This is the base of a hydraulic vise and the cylinder for its piston. Datum: centre of the underside, X along the jaws, Z up.

- Piston: for a 66 mm bore, 15.4 thick, stroke 16.1; its upper stop is the housing above, at Z 39. Oil at 60 bar on either side.
- Housing above: joint face at Z 33, with a central recess 76 diameter × 6 deep and an O-ring gland round it; M8 threads on 78 × 66; slot for a 6 mm dowel at (54, 24).
- Passages from the housing: oil at (±25, −40), the one at +25 for the piston's underside; air at (−52, −22).
- Coolant falls through windows 9 × 33 at X ±47.5 and must drain.
- Machine plate: M8 from above or M12 from below on 114 × 84; 8 mm pins at X ±58; oil outlets at (±25, −41).
- Purge air arrives by hose.
- 300 a year.

The stops fix the cup's depth: 39 − 15.4 − 16.1 leaves a 7.5 mm floor. At 60 bar that floor sees about 0.75 × 6 × 34²/7.5² = 92 MPa, easy for pre-hardened 42CrMo4. I mill the block from that steel and hone the bore, so no later heat treatment can distort it.

A collar of 75.96 mm, 5.8 high, enters the housing's recess and centres the two. At the floor a gallery of 68 × 3 mm gives the hone its run-out and spreads the oil, which reaches it from the joint through a drilling 32° off vertical.

Under each window a pocket 17 deep catches coolant, and an M5 hole at its floor drains it through the side. The four corner holes are threaded M12 for 18 mm and 10.2 above, so an M8 bolt also passes. Each plate outlet meets an M5 port with an O-ring seat, sunk so that a screw can blank it.

CAD program (build123d, mm):

```python
"""Cylinder block."""

from math import cos, hypot, radians, sin, tan
from build123d import *

WIDTH = 102
EDGE = 0.5  # broken edges and lead-ins
PLAY = 0.04  # of the ground fits
POINT = 140  # carbide drills
CORE = {5: 4.2, 6: 5, 8: 6.8, 10: 8.5, 12: 10.2}
M8_CLEAR, M8_SINK_D = 9, 14.5
DOWEL_D = 6
BLOCK_L, BLOCK_H, BLOCK_CORNER = 138, 33, 10
BORE, FLOOR, BORE_LEAD, LEAD_ANGLE = 66, 7.5, 1.5, 30
GALLERY_D, GALLERY_H = 68, 3  # oil gallery and run-out for the hone
COLLAR_D, COLLAR_H = 76, 5.8
MOUNT_THREAD = 18  # a hole runs through at each corner: it passes an M8 bolt from above, or takes an M12 from below
LOCATE_X, LOCATE_D, LOCATE_DEPTH, LOCATE_DRILL = 116, 8, 10, 12  # two 8 H7 in the base
TIE_X = 78
TIE_Y = 66
TIE_SINK = 9
CLOCK_AT, CLOCK_DEPTH = (54, 24), 6  # dowel between block and housing
HOLLOW_X, HOLLOW_L, HOLLOW_W, HOLLOW_R, HOLLOW_DEPTH = 53, 20, 30, 6.5, 17  # two pockets that catch the coolant from the housing's windows
DRAIN_X, DRAIN_Z, DRAIN_L, DRAIN_THREAD = 47.5, 17.5, 40, 7  # each drains at its floor, through an open M5 port in the +Y side
PORT_X = 25
WAY_D = 4
FEED_Y = -41
FEEDS = [(-PORT_X, FEED_Y), (PORT_X, FEED_Y)]  # closing, opening
SLANT_ANGLE, SLANT_L = 32, 27.5  # down to the gallery
BASE_SEAT_D, BASE_THREAD = 14.2, 16  # an M5 port under each feed for hose-free supply, with a seat for an O-ring 10.82 x 1.78
BLANK_SINK_D = 9.5
BLANK_SINK = 6.5
SEAT_D = 12.8
SEAT_DEPTH = 1.35
AIR_Y, AIR_Z, AIR_SPOT_D, AIR_SPOT, AIR_THREAD = -25, 12, 11, 1.5, 9  # M5 purge inlet
AIR_X = -52
AIR_UP_Y = -22
SEATS = [*FEEDS, (AIR_X, (AIR_Y + AIR_UP_Y) / 2)]
FLUTE_X = 114
FLUTE_Y = 84
LOW = (Align.CENTER, Align.CENTER, Align.MIN)
HIGH = (Align.CENTER, Align.CENTER, Align.MAX)
FLIP = Rot(180, 0, 0)


def four(pitch_x, pitch_y):
    return [(sx * pitch_x / 2, sy * pitch_y / 2) for sx, sy in ((-1, -1), (1, -1), (1, 1), (-1, 1))]


def underside(points, z=0):
    """Places for holes that are drilled upward."""
    return [Pos(x, y, z) * FLIP for x, y in points]


def level(points, z):
    return [Pos(x, y, z) for x, y in points]


def turned(*profile):
    """A solid of revolution about Z from (radius, z) corners."""
    with BuildPart() as part:
        with BuildSketch(Plane.XZ):
            Polygon(*profile, align=None)
        revolve(axis=Axis.Z)
    return part.part


def drilled(d, depth, wide=None, wide_depth=0, point=POINT):
    """A drilled hole down from z = 0 with its point; its mouth may be wider (a thread, a reamed seat)."""
    mouth = [(wide / 2, 0), (wide / 2, -wide_depth), (d / 2, -wide_depth)] if wide else [(d / 2, 0)]
    return turned((0, 0), *mouth, (d / 2, -depth), (0, -depth - d / 2 / tan(radians(point / 2))))


def tapped(size, thread, depth):
    return drilled(CORE[size], depth, size, thread)


def reamed(d, seat, depth):
    return drilled(d - 0.2, depth, d, seat)


def octagon(length, width, corner_x, corner_y):
    x, y = length / 2, width / 2
    half = [(x - corner_x, -y), (x, corner_y - y), (x, y - corner_y), (x - corner_x, y)]
    return half + [(-a, -b) for a, b in half]


def block_outline():
    with BuildSketch() as outline:
        Polygon(*octagon(BLOCK_L, WIDTH, BLOCK_CORNER, BLOCK_CORNER), align=None)
    return outline.sketch


def hollows():
    with BuildSketch() as outline:
        with Locations((-HOLLOW_X, 0), (HOLLOW_X, 0)):
            RectangleRounded(HOLLOW_L, HOLLOW_W, HOLLOW_R)
    return outline.sketch


def slanted_way():
    """Mouth and direction of the drilling from the opening feed to the gallery."""
    x, y = FEEDS[1]
    lean = sin(radians(SLANT_ANGLE)) / hypot(x, y)
    return Vector(x, y, BLOCK_H - SEAT_DEPTH), Vector(-x * lean, -y * lean, -cos(radians(SLANT_ANGLE)))


mouth, way = slanted_way()
with BuildPart() as block:
    extrude(block_outline(), BLOCK_H)
    chamfer(block.edges().filter_by(Plane.XY), EDGE)
    with Locations((0, 0, BLOCK_H)):
        Cylinder((COLLAR_D - PLAY) / 2, COLLAR_H, align=LOW)
    chamfer(block.edges().group_by(Axis.Z)[-1], EDGE)
    top, mouth_r = BLOCK_H + COLLAR_H, BORE / 2 + BORE_LEAD * tan(radians(LEAD_ANGLE))
    add(turned((0, FLOOR), (GALLERY_D / 2, FLOOR), (GALLERY_D / 2, FLOOR + GALLERY_H), (BORE / 2, FLOOR + GALLERY_H),
               (BORE / 2, top - BORE_LEAD), (mouth_r, top), (0, top)), mode=Mode.SUBTRACT)
    # joint face
    extrude(Pos(0, 0, BLOCK_H) * hollows(), -HOLLOW_DEPTH, mode=Mode.SUBTRACT)
    with Locations(*[Plane((x, WIDTH / 2, DRAIN_Z), z_dir=(0, 1, 0)) for x in (-DRAIN_X, DRAIN_X)]):
        add(tapped(5, DRAIN_THREAD, DRAIN_L), mode=Mode.SUBTRACT)
    with Locations(*level([CLOCK_AT], BLOCK_H)):
        add(reamed(DOWEL_D, CLOCK_DEPTH, CLOCK_DEPTH + 1), mode=Mode.SUBTRACT)
    with Locations(*level(SEATS, BLOCK_H)):
        Cylinder(SEAT_D / 2, SEAT_DEPTH, align=HIGH, mode=Mode.SUBTRACT)
    with Locations(Plane(mouth - way, z_dir=-way)):
        add(drilled(WAY_D, SLANT_L + 1, point=118), mode=Mode.SUBTRACT)
    # base
    with Locations(*underside(four(FLUTE_X, FLUTE_Y))):
        add(tapped(12, MOUNT_THREAD, BLOCK_H), mode=Mode.SUBTRACT)
    with Locations(*underside([(-LOCATE_X / 2, 0), (LOCATE_X / 2, 0)])):
        add(reamed(LOCATE_D, LOCATE_DEPTH, LOCATE_DRILL), mode=Mode.SUBTRACT)
    with Locations(*underside(four(TIE_X, TIE_Y))):
        CounterBoreHole(M8_CLEAR / 2, M8_SINK_D / 2, TIE_SINK)
    with Locations(*underside(FEEDS)):
        add(tapped(5, BASE_THREAD, BLOCK_H), mode=Mode.SUBTRACT)
        Cylinder(BLANK_SINK_D / 2, BLANK_SINK, align=HIGH, mode=Mode.SUBTRACT)
        Cylinder(BASE_SEAT_D / 2, SEAT_DEPTH, align=HIGH, mode=Mode.SUBTRACT)
    # purge air
    with Locations(Plane((-BLOCK_L / 2, AIR_Y, AIR_Z), z_dir=(-1, 0, 0))):
        add(tapped(5, AIR_THREAD, BLOCK_L / 2 + AIR_X + WAY_D), mode=Mode.SUBTRACT)
        Cylinder(AIR_SPOT_D / 2, AIR_SPOT, align=HIGH, mode=Mode.SUBTRACT)
    with Locations((AIR_X, AIR_Y, BLOCK_H)):
        add(drilled(WAY_D, BLOCK_H - AIR_Z), mode=Mode.SUBTRACT)

result = block.part
```
